The outlet valve of a hand pump closes with a 4 mm glass ball, pushed by a 0.125 N spring. Design what the ball closes on. It should open between 0.1 and 0.3 bar and seal against water, ethanol, bleach and dilute acids.

Datum is the end face of the valve body's spigot, with depths counted into it. The spigot has a 6.6 mm bore, 4 mm deep to a shoulder. The closed ball's centre belongs at 4.5 mm, and ribs stop the ball 1 mm further in. In the other direction lies the pump block's socket, 10 mm in diameter. Its wall ends 2.5 mm from the datum and its floor is a 118° drill point with a 2.5 mm passage in the middle.

The part mustn't drift out in service, yet staff remove it by hand for cleaning once the spigot is out of the block. 8,000 a year.

The ball rests on a 45° cone, which it touches on a circle 2.83 mm across. The spring's 0.125 N on that circle's 6.3 mm² gives 0.2 bar, in the middle of the range. ETFE resists the liquids, gives a little under the ball and can be moulded. If the hole narrowed from the head right up to the cone's foot, the tool's two core pins would meet at that edge. The closed ball passes within 0.02 mm of it, and any wider flash would hold the ball off its seat. So the hole runs on straight from the cone's foot, 2.5 mm across for 1 mm, and widens only from there; the pins meet almost 0.6 mm clear of the ball.

The body is 6.8 mm across, 0.2 mm tight in the spigot, and fills its 4 mm depth with a tapered lead at the end.

A press fit in plastic can relax, so I don't rely on it. A head 9.4 mm across stands outside the spigot, and its face follows the socket's drill point with 0.2 mm of clearance. While the spigot is in the block, the seat has nowhere to go. Between head and spigot a 1.2 mm gap is left, where a fingernail gets behind the head to pull the seat out.

CAD program (CadQuery, mm):

```python
"""Outlet seat. The end of the block's socket keeps it in the spigot; out of the block, a nail behind its head pulls it"""

import cadquery as cq

SNUG = 0.2
BLOCK_D = 30
OUTLET_D = 10
OUTLET_DEPTH = 11
SEAT_X, SEAT_D, SEAT_HEAD, SEAT_LENGTH, SEAT_MOUTH, PASSAGE = -6.5, 6.6, 4.7, 4, 2.3, 2.5

r, cone = (SEAT_D + SNUG) / 2, lambda r: SEAT_X + BLOCK_D / 2 - OUTLET_DEPTH + 0.2 - 0.6 * (OUTLET_D / 2 - r)
seat = (
    cq.Workplane("XZ")
    .polyline([
        (1.6, cone(1.6)), (SEAT_HEAD, cone(SEAT_HEAD)), (SEAT_HEAD, -1.2), (r + 0.4, -1.2), (r + 0.4, 0), (r, 0), (r, 3), (r - 0.3, SEAT_LENGTH),
        (SEAT_MOUTH, SEAT_LENGTH), (PASSAGE / 2, SEAT_LENGTH - SEAT_MOUTH + PASSAGE / 2),
        (PASSAGE / 2, SEAT_LENGTH - SEAT_MOUTH + PASSAGE / 2 - 1),  # the tool's core pins meet here, clear of the ball
    ])
    .close()
    .revolve(360, (0, 0, 0), (0, 1, 0))
)

result = seat
```
